Four gauging fingers run along this cross member of a press brake backgauge, and two of them may be pushed rearward at mid-span with 1,000 N together; it may bend no more than 0.1 mm. It rests on two columns 1,568 mm apart, on feet with M8 screws at 70 x 90 mm, centred 796 mm from the middle. Each long side carries a 1,900 mm rail, 23 mm wide with M6 screws every 60 mm, the two rails' bases 200 mm apart. A rack, 20 mm square, lies on the rear side, its back 32 mm below the rail's middle. Both need a straight shoulder to lie against. The two outer fingers are set by hand, and each is held by a clamp screw that presses on the front side, 42 mm below the rail's middle. The lift has to carry it, so it should be light. 200 a year; no moulds or castings.

Bending in the direction of the push sets the section, so the beam is deep that way: 202 mm, by 100 mm high. With I = 27 x 10⁶ mm⁴, 1,000 N over 1,568 mm gives 0.04 mm.

Extruding it in 6063 puts metal only where it works. Two chambers with a 4 mm web between them keep it near 28 kg. The sides are 11 mm and the floor 10 mm thick, because rail and foot screws find their threads there; the top is 7 mm.

An extrusion isn't straight enough for rails, so their seats are milled 1 mm deep over the full length. Each side is extruded with a rib between rail and rack. After milling it stands 3 mm proud of both seats, and its two edges are the shoulders: the rail lies on the upper one, the rack against the lower.

Both sides get the same seats; only the rear has the rack's threads. The seats stay free of powder coat.

The part in CadQuery (millimetres):

```python
"""Beam. An extrusion with milled seats for the HGR25 rails, the rack and the clamp screws."""

import math
import cadquery as cq

M5_CLEAR = 5.5
SEAT = 1  # depth of the milled seats
RAIL_SEAT = 3
Z_OVERRUN = 30
X_GUIDE_HEIGHT = 45
R_GUIDE_HEIGHT = 40
Z_GUIDE_W, Z_GUIDE_PITCH = 23, 60
MODULE = 2
TOOTH_PITCH = math.pi * MODULE
RACK_SIDE = 20
Z_RACK_TEETH = 151
Z_RACK_HOLES, Z_RACK_HOLE_UP = (-400, -200, 0, 200, 400), 8
PLATE_X = 947
PAD_T = 22
CARRIAGE_T = 25
PAD_X = PLATE_X + RAIL_SEAT - X_GUIDE_HEIGHT
CARRIAGE_X = PAD_X - PAD_T - CARRIAGE_T  # inner face
HOLDER_PITCH = 32
COLUMN_W = 80
R_RAIL_X = CARRIAGE_X + RAIL_SEAT - R_GUIDE_HEIGHT
COLUMN_X = R_RAIL_X + RAIL_SEAT - COLUMN_W / 2
BEAM_PAD_OFF = 12
BEAM_PAD_SCREWS = (70, 90)
BEAM_L, BEAM_W, BEAM_H, BEAM_R = 1900, 202, 100, 12
BEAM_SIDE, BEAM_TOP, BEAM_FLOOR, BEAM_WEB, CHAMBER_R = 11, 7, 10, 4, 6
CHAMBER_W, CHAMBER_H = (BEAM_W - BEAM_WEB) / 2 - BEAM_SIDE, BEAM_H - BEAM_TOP - BEAM_FLOOR
CHAMBERS = [(s * (BEAM_WEB + CHAMBER_W) / 2, (BEAM_FLOOR - BEAM_TOP) / 2) for s in (-1, 1)]
BEAM_SEAT = BEAM_W / 2 - SEAT
Z_RAIL_UP, Z_RACK_UP = 24, -8  # the rail's middle, the rack's back
BEAM_SEATS = (Z_RAIL_UP - Z_GUIDE_W / 2, Z_RAIL_UP + Z_GUIDE_W / 2 + 1), (Z_RACK_UP - RACK_SIDE - 1, Z_RACK_UP)
Z_RAIL_HOLES = [Z_GUIDE_PITCH * k for k in range(-15, 16)]
END_CAP_PLUG = 16
END_BUMPER_X, END_BUMPER_Y = 912, -12
BEAM_HOLE_X, BEAM_HOLE_D, BEAM_HOLE_DEPTH = 800, 26, BEAM_TOP + CHAMBER_R + 1
TRAY_WALL = -93
TRAY_SCREWS = [(x, TRAY_WALL + 20) for x in range(-500, 501, 200)]
DOG_L = 45
DOG_SCREWS = 26
Z_DOG_Y = -82
Z_SENSOR_W = 20
Z_STOP_W = 24
Z_STOP_SCREWS = (30, 74)
Z_BUFFER_L = 15
BEAM_HOLDERS_X, BEAM_HOLDER_Y, BEAM_EARTH = (-250, -450), -14, (-170, 20)
LEG_W = 82
Z_OUTER = 606  # a motor-driven finger's outermost place, from mid-span
Z_STOP_X = Z_OUTER + LEG_W / 2 + Z_BUFFER_L + Z_STOP_W / 2
Z_DOG_X = round(Z_OUTER - Z_OVERRUN + (LEG_W + Z_SENSOR_W + DOG_L) / 2)


def grid(a, b):
    return [(i * a / 2, j * b / 2) for i in (-1, 1) for j in (-1, 1)]


def top_holes(points, d, depth):
    return cq.Workplane("XY", origin=(0, 0, BEAM_H / 2)).pushPoints(points).circle(d / 2).extrude(-depth)


def floor_holes(points, d):
    return cq.Workplane("XY", origin=(0, 0, -BEAM_H / 2)).pushPoints(points).circle(d / 2).extrude(BEAM_FLOOR)


def side_holes(points, s, d):
    """Holes from the seats on side s into the chamber; points are (x, z)."""
    return cq.Workplane("XZ", origin=(0, s * BEAM_SEAT, 0)).pushPoints(points).circle(d / 2).extrude(s * BEAM_SIDE)


def beam_extrusion():
    """Two chambers; the rib on each side gives rail and rack their shoulders"""
    rib = (
        cq.Workplane("XY")
        .box(BEAM_L, 2 * (BEAM_SEAT + RAIL_SEAT), BEAM_SEATS[0][0] - Z_RACK_UP + 2 * SEAT)
        .translate((0, 0, (BEAM_SEATS[0][0] + Z_RACK_UP) / 2))
    )
    chambers = (
        cq.Workplane("YZ")
        .pushPoints(CHAMBERS)
        .box(CHAMBER_W, CHAMBER_H, BEAM_L)
        .edges("|X")
        .fillet(CHAMBER_R)
    )
    return cq.Workplane("XY").box(BEAM_L, BEAM_W, BEAM_H).edges("|X").fillet(BEAM_R).union(rib).cut(chambers)


beam = beam_extrusion()
beam = beam.cut(top_holes([(s * BEAM_HOLE_X, 0) for s in (-1, 1)], BEAM_HOLE_D, BEAM_HOLE_DEPTH))

for low, high in BEAM_SEATS:
    seats = (
        cq.Workplane("YZ")
        .pushPoints([(s * (BEAM_SEAT + BEAM_W) / 2, (low + high) / 2) for s in (-1, 1)])
        .box(BEAM_W - BEAM_SEAT, high - low, BEAM_L)
    )
    beam = beam.cut(seats)
for s in (-1, 1):
    beam = beam.cut(side_holes([(x, Z_RAIL_UP) for x in Z_RAIL_HOLES], s, 6))

rack_holes = [(x + s * Z_RACK_TEETH * TOOTH_PITCH / 2, Z_RACK_UP - Z_RACK_HOLE_UP) for s in (-1, 1) for x in Z_RACK_HOLES]
beam = beam.cut(side_holes(rack_holes, -1, 6))
beam = beam.cut(top_holes([(s * END_BUMPER_X, END_BUMPER_Y) for s in (-1, 1)], 6, BEAM_TOP))

clamps = ([(s * (COLUMN_X + BEAM_PAD_OFF) + x, y) for s in (-1, 1) for x, y in grid(*BEAM_PAD_SCREWS)]
          + [(s * Z_STOP_X, y) for s in (-1, 1) for y in Z_STOP_SCREWS])
beam = beam.cut(floor_holes(clamps, 8))
fittings = (TRAY_SCREWS + [BEAM_EARTH] + [(s * Z_DOG_X + k * DOG_SCREWS / 2, Z_DOG_Y) for s in (-1, 1) for k in (-1, 1)]
            + [(x + k * HOLDER_PITCH / 2, BEAM_HOLDER_Y) for x in BEAM_HOLDERS_X for k in (-1, 1)])
beam = beam.cut(floor_holes(fittings, 5))
end_caps = [(s * (BEAM_L - END_CAP_PLUG) / 2, y) for s in (-1, 1) for y, _ in CHAMBERS]
beam = beam.cut(floor_holes(end_caps, M5_CLEAR))

result = beam
```
